A 27.8 mm brushless motor sits in a narrow tunnel at the tail of a model aircraft. This part joins it to a plywood plate ahead of it and must come out aft together with the motor.

Taking the shaft as datum:
- Motor base: M3 threads, 4 mm deep, in two crossed pairs 16 and 19 mm apart, at 45° to the vertical. Air slots lie 10 mm out at the top and both sides. Leads leave 11.5 mm below.
- Plate: two captive M3 nuts, 10.5 mm to each side and 14.5 mm below. A 26 mm round opening leaves room for screw heads, and an 11 mm wide slot runs down from it, to 19.5 mm below the shaft, for the leads.
- Tunnel: 15.5 mm to each side and above, 24 mm below.

Motor and propeller weigh 60 g, centred 20 mm behind the part, and see 5 g. Thrust, 6.5 N, presses toward the plate; torque peaks at 0.1 N m. The motor needs its cooling air. We buy M3 x 6 screws. 10,000 a year.

The tunnel leaves no room for arms round the motor, so the fixing goes below it. Two feet reach down past the can, where their screws can be driven from behind.

At 10,000 a year a flat stamping is the cheap answer. I use 2 mm 5052-H32 sheet. An M3 x 6 screw then fills the motor's 4 mm of thread exactly.

The outline is 30 mm wide and 36.2 mm high, round at the top to follow the tunnel. An 11 mm wide notch between the feet passes the leads. Three 5 mm holes line up with the motor's air slots. A 6 mm middle hole also pilots the strip through the press.

Thrust presses the part flat on the plate. In a 5 g pull the motor bends the feet by 3 N x 20 mm = 60 N mm. Across the screw holes the section modulus is 8.1 mm³, so the stress is about 7 MPa.

The model, in build123d:

```python
"""Motor mount. Stays on the motor, and comes off aft with it when the two screws in its feet are undone."""

import math
from build123d import *

MOTOR_HOLES = [(pitch / 2, angle) for pitch, angle in ((16, 45), (19, 135), (16, 225), (19, 315))]  # 16 x 19 M3 base
MOUNT_THICK, MOUNT_R, MOUNT_FOOT, MOUNT_DROP, MOUNT_CORNER = 2, 14.7, 15, 21.5, 3
MOUNT_SCREWS = [(side * 10.5, 14.5) for side in (1, -1)]  # across, and down from the shaft
MOUNT_VENT_D, SHAFT_HOLE_D, M3_CLEARANCE = 5, 6, 3.4
VENT_R, VENT_ANGLES = 10, (180, 270, 0)
NOTCH_HALF, NOTCH_TOP = 5.5, 9.5  # way of the motor's leads, down from the shaft


def both_sides(half):
    return [*half, *((-x, y, r) for x, y, r in reversed(half))]


def outline(corners, grow=0, z=0):
    """The closed line round these corners, which run anticlockwise, grown all round, at height z."""
    points, arcs = [Vector(x, y, z) for x, y, _ in corners], []
    for k, point in enumerate(points):
        come, go = (point - points[k - 1]).normalized(), (points[(k + 1) % len(points)] - point).normalized()
        turn = math.atan2(come.cross(go).Z, come.dot(go))
        out = (come + go).cross(Vector(0, 0, 1)).normalized()
        point += out * (grow / math.cos(turn / 2))
        r = corners[k][2] and max(corners[k][2] + (grow if turn > 0 else -grow), 0.2)
        reach, bulge = r * math.tan(abs(turn) / 2), math.copysign(r / math.cos(turn / 2) - r, turn)
        arcs.append((point - come * reach, point - out * bulge, point + go * reach))
    edges = []
    for k, (start, middle, end) in enumerate(arcs):
        edges.append(Edge.make_line(arcs[k - 1][2], start))
        if corners[k][2]:
            edges.append(Edge.make_three_point_arc(start, middle, end))
    return Wire(edges)


def motor_holes():
    return [(r * math.cos(math.radians(angle)), r * math.sin(math.radians(angle))) for r, angle in MOTOR_HOLES]


def mount_corners():
    """About the shaft, with y down: round top, two feet and the notch between them."""
    return both_sides([(MOUNT_FOOT, -MOUNT_R, MOUNT_R - 0.2), (MOUNT_FOOT, MOUNT_DROP, MOUNT_CORNER), (NOTCH_HALF, MOUNT_DROP, 2),
                       (NOTCH_HALF, NOTCH_TOP, MOUNT_CORNER)])


def mount_holes():
    """Diameter and place of each hole."""
    vents = [(VENT_R * math.cos(math.radians(angle)), VENT_R * math.sin(math.radians(angle))) for angle in VENT_ANGLES]
    return [(SHAFT_HOLE_D, (0, 0)), *((MOUNT_VENT_D, at) for at in vents), *((M3_CLEARANCE, at) for at in motor_holes() + MOUNT_SCREWS)]


with BuildPart() as mount:
    with BuildSketch():
        add(Face(outline(mount_corners())))
        for d, at in mount_holes():
            with Locations(at):
                Circle(d / 2, mode=Mode.SUBTRACT)
    extrude(amount=MOUNT_THICK)

result = mount.part
```
